- Job: the middle of a small vacuum valve's welded body. It joins an end port, a side port and a top flange.
- Datum: the lower end face, on the axis.
- End port at 0 and top flange at 77 mm: each is Ø50.8 outside and enters the shell by a locating lip, Ø49.1 and 0.8 mm long.
- Side port: its axis crosses the shell's at 19 mm, at a right angle. Its saddle is a 60° cone with the apex on the shell's axis, and it is welded flush.
- Inside: a Ø40 bellows moves along the axis and must not touch.
- Load: atmosphere outside and vacuum inside, or up to 2 bar inside; baked at 150 °C.
- All seams are welded without filler and must be vacuum tight.
- 2,500 a year.

The neighbours are 50.8 mm outside, which is a stock 2 in tube, so I saw 304 tube to length and face it instead of boring out bar. A 1.5 mm wall leaves a 47.8 mm bore, 3.9 mm clear of the bellows all round. It is ample against collapse: 2E/(1 − ν²) × (t/D)³ gives over 10 MPa, against 0.1 MPa from the atmosphere. 2 bar inside pulls the wall with only 0.2 × 47.8 / (2 × 1.5) = 3.2 MPa.

Each end is turned out to Ø49.2 for 0.8 mm. The neighbour's lip drops in with 0.1 mm of play, so the parts centre themselves for welding, and the step melts into the seam.

The side opening is milled as a 60° cone, 19 mm from the lower end, with its apex on the axis. The saddle seats itself in it, and the seam lies within the wall, with metal of the same thickness on both sides.

The part in build123d (millimetres):

```python
"""Shell. A length of 2 in tube, stepped at both ends, with a conical seat for the side port."""

from math import radians, tan
from build123d import *

CENTRE = 40
SADDLE_ANGLE = 60  # the side port sits in a cone whose apex lies on the shell's axis
SADDLE_SLOPE = tan(radians(SADDLE_ANGLE / 2))
SHELL_D, WALL, SHOULDER, SHOULDER_Z, SHELL_L = 50.8, 1.5, 5, 16, 77
SHELL_BORE = SHELL_D - 2 * WALL
STEP_D = 49.2
STEP_L = 0.8
SHELL_Z = SHOULDER_Z + SHOULDER
STANDING = (Align.CENTER, Align.CENTER, Align.MIN)


def half_section(*corners):
    """Sketch to revolve about Z, from (diameter, height) corners."""
    with BuildSketch(Plane.XZ, mode=Mode.PRIVATE) as sketch:
        with BuildLine():
            Polyline([(d / 2, z) for d, z in corners], close=True)
        make_face()
    return sketch.sketch


def groove(outside, root, start, width):
    """Corners of a groove, from the bottom up; here it is the bore between the end steps."""
    return [(outside, start), (root, start), (root, start + width), (outside, start + width)]


with BuildPart() as shell:
    revolve(half_section((STEP_D, 0), (SHELL_D, 0), (SHELL_D, SHELL_L), (STEP_D, SHELL_L),
                         *reversed(groove(STEP_D, SHELL_BORE, STEP_L, SHELL_L - 2 * STEP_L))))
    with Locations(Plane((-CENTRE, 0, CENTRE - SHELL_Z), z_dir=(1, 0, 0))):
        Cone(CENTRE * SADDLE_SLOPE, 0, CENTRE, align=STANDING, mode=Mode.SUBTRACT)

result = shell.part
```
